A toy robot's white chest carries a coloured band that frames its three infrared sensors. 300,000 are needed a year.

Heights are from the floor, widths from the robot's middle plane, depths forward from the torso's side seam.

- The chest is a rounded shell with a 2 mm wall. At height 183 it is 28 deep in the middle and 34.4 to each side. It may be recessed by up to 0.6 mm and pierced for the band.
- Three round sensor sleeves, at most 7.4 mm across, come through at height 181.3, in the middle and 10 mm to each side. They must stay uncovered.
- In the middle, the band has to stay between heights 172 (charging plug) and 189 (rim of the power button).
- It may run round the sides but not across the seam, where the torso opens.
- It should look raised, and a fingernail mustn't prise it off.

The band is a shaped skin seen at close range, so it is moulded in ABS and painted before it goes on; the white chest then needs no masking.

It follows the chest's curve and is 1.3 mm thick: 0.75 mm stands proud, and 0.55 mm lies in the 0.6 mm recess, which leaves 0.05 mm for glue. With its edge sunk, a fingernail finds no gap under it.

Two 2 mm pegs, 20 mm to each side at height 184, place it while the glue sets.

Three holes of 7.7 mm clear the sleeves by at least 0.15 mm all round, and widen outward so that they leave the mould. In the middle the band runs from 174.2 to 187, between plug and button. Its ends stop at least 11 mm ahead of the seam.

CAD program (CadQuery, mm):

```python
"""Chest band. The robot faces -y, and z is the height from the floor. A shape's own height counts forward from the seam."""

import math
import cadquery as cq

DRAFT = 1
SKIN_DRAFT = 2
BOSS_DRAFT = 0.75
RECESS, TRIM_GAP, TRIM_RISE = 0.6, 0.05, 0.75  # blue trim lies in a recess and stands proud of the skin
PEG = 2
FAR = 40  # a height beyond every skin
CHEST = [(164.4, 28.3, 20.6, 17.5, 2.2, 3), (170, 31, 24, 19.2, 2.2, 3), (176, 33.2, 26.5, 20.2, 2.25, 3), (183, 34.4, 28, 20.8, 2.3, 3),
         (191, 34.5, 28.3, 21, 2.3, 3), (198, 33.8, 27.4, 20.5, 2.35, 3), (205, 32.6, 24.3, 18.8, 2.45, 3), (211, 30.8, 18.6, 15.4, 2.6, 3),
         (215, 28.6, 12.2, 10.8, 2.9, 3), (217.6, 25.3, 4.6, 4.6, 3.1, 3.1)]
BAND = [(8, 174.2, 14), (16.5, 177.6, 9), (38, 164), (38, 177.8), (19.6, 192.8, 5), (11.5, 187, 10)]
BAND_END = [(-FAR, 160), (-19, 166.6), (-13, 171.2, 2.5), (-11.4, 181.8, 3), (-17, 191), (-FAR, 200)]  # where it ends, seen from the side
BAND_PEGS = [(-20, 184), (20, 184)]
SENSOR_Z, SENSOR_PITCH, SENSOR_D = 181.3, 10, 7.4
SENSORS = [(k * SENSOR_PITCH, SENSOR_Z) for k in (-1, 0, 1)]


def tan(degrees):
    return math.tan(math.radians(degrees))


def front(h):
    """A workplane that faces forward, at height h from the seam."""
    return cq.Workplane("XZ", origin=(0, -h, 0))


def mirrored(corners):
    """An outline from its half at u >= 0."""
    return [*corners, *[(-c[0], *c[1:]) for c in corners[::-1] if c[0]]]


def contour(path, corners, inset=0):
    """A closed wire through counterclockwise corners (u, v) or (u, v, radius), moved inward by inset."""
    flat = [cq.Vector(c[0], c[1]) for c in corners]
    for k, here in enumerate(flat):
        come, go = (here - flat[k - 1]).normalized(), (flat[(k + 1) % len(flat)] - here).normalized()
        turn = math.atan2(come.cross(go).z, come.dot(go))
        both = come + go
        corner = here + cq.Vector(-both.y, both.x) * (inset / (1 + come.dot(go)))
        run = [corner]
        if len(corners[k]) > 2:
            radius = max(corners[k][2] - math.copysign(inset, turn) if inset else corners[k][2], 0.2)
            leg = radius * math.tan(abs(turn) / 2)
            middle = corner + (go - come).normalized() * (radius * (1 / math.cos(turn / 2) - 1))
            run = [corner - come * leg, middle, corner + go * leg]
        run = [(p.x, p.y) for p in run]
        path = path.lineTo(*run[0]) if k else path.moveTo(*run[0])
        if len(run) > 1:
            path = path.threePointArc(run[1], run[2])
    return path.close()


def running(steps):
    """The distance covered before the first step and after each one."""
    run = [0]
    for step in steps:
        run.append(run[-1] + step)
    return run


def through(stations, values):
    """A smooth curve through the values that never overshoots them."""
    rates = [(b - a) / (t - s) for a, b, s, t in zip(values, values[1:], stations, stations[1:])]
    slopes = [rates[0], *(2 * p * q / (p + q) if p * q > 0 else 0 for p, q in zip(rates, rates[1:])), rates[-1]]

    def value(s):
        k = min(max(sum(t <= s for t in stations) - 1, 0), len(rates) - 1)
        step = stations[k + 1] - stations[k]
        t = min(max((s - stations[k]) / step, 0), 1)
        return (1 - t) ** 2 * ((1 + 2 * t) * values[k] + t * step * slopes[k]) + t * t * ((3 - 2 * t) * values[k + 1] + (t - 1) * step * slopes[k + 1])
    return value


def arch(place, half, height, n, base, lean):
    """A section from -half over its crest to half, closed along the parting; n is 2 for an ellipse and 4 for nearly square."""
    fine = []
    for k in range(201):
        t = math.pi * k / 200
        rise = abs(math.sin(t)) ** (2 / n) if 0 < k < 200 else 0
        reach = half - min(lean * height * rise, 0.4 * half)
        fine.append(place(math.copysign(reach * abs(math.cos(t)) ** (2 / n), k - 100), base + (height - base) * rise))
    run = running((b - a).Length for a, b in zip(fine, fine[1:]))
    points = [fine[0]]
    for k in range(1, 12):
        s = run[-1] * k / 12
        i = sum(r <= s for r in run) - 1
        points.append(fine[i] + (fine[i + 1] - fine[i]) * ((s - run[i]) / (run[i + 1] - run[i])))
    points.append(fine[-1])
    ends = [place(-half + lean, base + 1) - fine[0], fine[-1] - place(half - lean, base + 1)]
    curve = cq.Edge.makeSpline(points, tangents=[e.normalized() * (run[-1] / 12) for e in ends], parameters=list(range(13)), scale=False)
    return cq.Wire.assembleEdges([curve, cq.Edge.makeLine(fine[-1], fine[0])])


def chest_skin(inset=0, past=None, sections=18):
    """Front half of the sculpted chest, lofted through the rows of CHEST (z, half width, front, back, n front, n back).
    With an inset it is the room inside, which reaches a little past the parting. All of it has draft."""
    stations = [r[0] for r in CHEST]
    width, depth, power = [through(stations, [r[k] for r in CHEST]) for k in (1, 2, 4)]
    first, last, reach = stations[0] + inset, stations[-1] - inset, abs(inset)
    base = -(abs(inset) / 2 if past is None else past)

    def sizes(s):
        near = []
        for k in range(-20, 21):
            t = min(max(s + reach * k / 20, stations[0]), stations[-1])
            near.append((t, math.sqrt(max(reach ** 2 - (t - s) ** 2, 0))))
        if inset > 0:
            return [min(curve(t) - d for t, d in near) for curve in (width, depth)]
        return [max(curve(t) + d for t, d in near) for curve in (width, depth)]

    fine = [first + (last - first) * k / 160 for k in range(161)]
    spans = [sizes(s) for s in fine]
    run = running(math.hypot(t - s, max(abs(p - q) for p, q in zip(a, b))) for s, t, a, b in zip(fine, fine[1:], spans, spans[1:]))
    station, wires = through(run, fine), []
    for k in range(sections):
        s = station(run[-1] * k / (sections - 1))
        tilt = tan(DRAFT) * (1 - 2 * (s - first) / (last - first))
        steep = abs(sizes(min(s + 0.1, last))[0] - sizes(max(s - 0.1, first))[0]) / 0.2
        lean = tan(SKIN_DRAFT) * min(math.hypot(1, steep), 3)
        wires.append(arch(lambda a, h: cq.Vector(a, -h, s + tilt * h), *sizes(s), power(s), base, lean))
    return cq.Solid.makeLoft(wires)


def band_outline(draft):
    wires = [contour(front(h), mirrored(BAND), (h - 5) * tan(draft)).val() for h in (5, FAR)]
    side = contour(cq.Workplane("YZ"), BAND_END).extrude(FAR, both=True)
    return cq.Workplane(obj=cq.Solid.makeLoft(wires, True)).intersect(side)


pegs = front(21).pushPoints(BAND_PEGS).circle(PEG / 2).extrude(FAR - 21).intersect(cq.Workplane(obj=chest_skin()))

sensor_r = (SENSOR_D + 0.3) / 2
sensor = cq.Solid.makeCone(sensor_r, sensor_r + (FAR - 25) * tan(DRAFT), FAR - 25)
sensors = front(25).pushPoints(SENSORS).eachpoint(lambda loc: sensor.moved(loc), True)

band = (
    cq.Workplane(obj=chest_skin(-TRIM_RISE, 0))
    .intersect(band_outline(BOSS_DRAFT))
    .cut(cq.Workplane(obj=chest_skin(RECESS - TRIM_GAP)))
    .union(pegs)
    .cut(sensors)
)

result = band
```
